On top of a robot's forearm, a user's signal socket has to be mounted so that it can be taken out with its wires. The socket has an M18 thread 8 mm long and a Ø24 flange, and is held from behind by a nut 22 mm across flats and 3 mm thick. It sits at the centre of a flat 47 mm square pad with a Ø28 window and four M3 holes on a 32 mm square, with a rubber gasket between; plugs are pushed in by hand, tea is splashed and wiped off, and 400 are needed a year.

The nut is about 25 mm across its corners, so it passes the pad's 28 mm window. Socket, nut and plate can therefore be put together outside and fitted as one.

That leaves a flat plate with five holes, which a laser cuts without any tooling. I use 1.5 mm DC01 steel. The socket's 8 mm thread has 3 mm taken by the nut, so there is plenty left to clamp the sheet. Zinc plating protects it against splashes.

The plate is 41 mm square with 3 mm corners. This keeps 2.8 mm of metal outside the screw holes, and stays 3 mm inside the pad's edge all round. The middle hole is 18.4 mm and the screw holes are 3.4 mm.

The part in CadQuery (millimetres):

```python
"""Socket plate."""

import cadquery as cq

CLEAR = {3: 3.4, 4: 4.5, 5: 5.5, 6: 6.6, 8: 9, 10: 11}

SOCKET_D = 18
SOCKET_PLATE = 41
SOCKET_PLATE_R = 3
SOCKET_PLATE_T = 1.5
SOCKET_HOLES = [(x, y) for x in (-16, 16) for y in (-16, 16)]

result = (
    cq.Workplane("XY")
    .rect(SOCKET_PLATE, SOCKET_PLATE)
    .extrude(SOCKET_PLATE_T)
    .edges("|Z")
    .fillet(SOCKET_PLATE_R)
    .cut(cq.Workplane("XY").circle((SOCKET_D + 0.4) / 2).extrude(SOCKET_PLATE_T))
    .cut(cq.Workplane("XY").pushPoints(SOCKET_HOLES).circle(CLEAR[3] / 2).extrude(SOCKET_PLATE_T))
)
```
